- Brings the wrist-roll drive through a robot's forearm. Distances run forward from the elbow axis.
- Driving gear: bore 50 mm, from 209 to 239 mm, pressed on, with a keyway 5 mm wide. Another bearing fills the space behind 209.
- Support bearing: 50 mm bore, 239 to 255 mm, held against the gear. It alone locates the shaft lengthwise.
- Reducer: splined socket, module 1, 48 teeth, 20°, from 955 to 987 mm. The shaft must float in it.
- A second shaft, 38 mm across, turns inside along the whole length.
- Room outside: 74 mm across up to 263 mm, then at least 120.
- Torque 24 N m, 60 at peak, both ways; up to 2,000 rpm.
- 4,000 a year.

With another shaft inside, this one must be a tube. Drawn C45 tube with a 40 mm bore clears the inner shaft by 1 mm all round and needs no deep boring.

The rear end is ground to 50.015 mm for gear and bearing. At 255 mm the tube steps up to 56 mm, and that shoulder and the gear hold the bearing between them. With a 52 mm tube the shoulder would be only 1 mm high, no more than the rounding of the bearing's corner, and this bearing (a 6010) needs one at least 54.6 mm across. Inside its 0.5 mm chamfer, this one's face is 55 mm across. A 5 x 5 mm key is all the 5 mm wall has room for: its slot is 3 deep and leaves 2. At 60 N m it presses with 60,000 / 25 / (2 × 15) = 80 MPa, and the press fit helps.

The front end has a hobbed spline from 955 to 985 mm, 2 mm short of the socket's end, with 0.03 mm of play. Behind it a neck of 45 mm, just under the teeth's roots, lets the hob run out; it starts at 937 mm, so that the hob clears the 56 mm tube. Its wall is only 2.5 mm, yet it sees just 60,000 × 22.5 / 151,000 = 9 MPa.

The model, in CadQuery:

```python
"""J4 shaft."""

import math
import cadquery as cq

SNUG = 0.015
KEY_WIDTH, KEY_LENGTH, KEY_SUNK = 5, 20, 3
KEY_Z = 224

MODULE, COUNT, BACKLASH = 1, 48, 0.03
PITCH_R = MODULE * COUNT / 2
TIP_R = PITCH_R + MODULE
ROOT_R = PITCH_R - 1.25 * MODULE
BASE_R = PITCH_R * math.cos(math.radians(20))

J4_BEARING_Z = 239
Z0, Z1 = 211, 985
SHOULDER_Z = J4_BEARING_Z + 16
SPLINE_Z = 955
NECK_D, NECK_Z = 45, SPLINE_Z - 18  # in which the hob runs out
SEAT_R, BODY_R, BORE_R = (50 + SNUG) / 2, 56 / 2, 40 / 2
BEVEL = 0.5


def polar(r, angle):
    return r * math.cos(math.radians(angle)), r * math.sin(math.radians(angle))


def roll(r):
    a = math.acos(min(BASE_R / r, 1))
    return math.tan(a) - a


def half(r):
    """Half of a tooth's angle at that radius."""
    return math.degrees((math.pi * MODULE / 2 - BACKLASH) / (2 * PITCH_R) + roll(PITCH_R) - roll(r))


def gaps():
    """Involute teeth, 20 degrees, from z0 to z1; one stands on +x."""
    outline = cq.Workplane("XY", origin=(0, 0, SPLINE_Z)).circle(TIP_R + 1)
    for k in range(COUNT):
        mid = 360 * k / COUNT
        (root_a, pitch_a, tip_a), (root_b, pitch_b, tip_b) = (
            [polar(r, mid + side * half(r)) for r in (ROOT_R, PITCH_R, TIP_R)] for side in (-1, 1)
        )
        outline = outline.lineTo(*root_a) if k else outline.moveTo(*root_a)
        outline = outline.threePointArc(pitch_a, tip_a).lineTo(*tip_b).threePointArc(pitch_b, root_b)
    return outline.close().extrude(Z1 - SPLINE_Z)


# The corners (r, z); the ends and the free shoulders are chamfered
profile = [
    (SEAT_R - BEVEL, Z0),
    (SEAT_R, Z0 + BEVEL),
    (SEAT_R, SHOULDER_Z),
    (BODY_R - BEVEL, SHOULDER_Z),
    (BODY_R, SHOULDER_Z + BEVEL),
    (BODY_R, NECK_Z - BEVEL),
    (BODY_R - BEVEL, NECK_Z),
    (NECK_D / 2, NECK_Z),
    (NECK_D / 2, SPLINE_Z),
    (TIP_R, SPLINE_Z),
    (TIP_R, Z1 - BEVEL),
    (TIP_R - BEVEL, Z1),
    (BORE_R + BEVEL, Z1),
    (BORE_R, Z1 - BEVEL),
    (BORE_R, Z0 + BEVEL),
    (BORE_R + BEVEL, Z0),
]

shaft = cq.Workplane("XZ").polyline(profile).close().revolve(360, (0, 0, 0), (0, 1, 0))

keyway = (
    cq.Workplane("YZ", origin=(50 / 2 + 0.5, 0, KEY_Z))
    .slot2D(KEY_LENGTH, KEY_WIDTH, 90)
    .extrude(-(KEY_SUNK + 0.5))
)

result = shaft.cut(gaps()).cut(keyway)
```
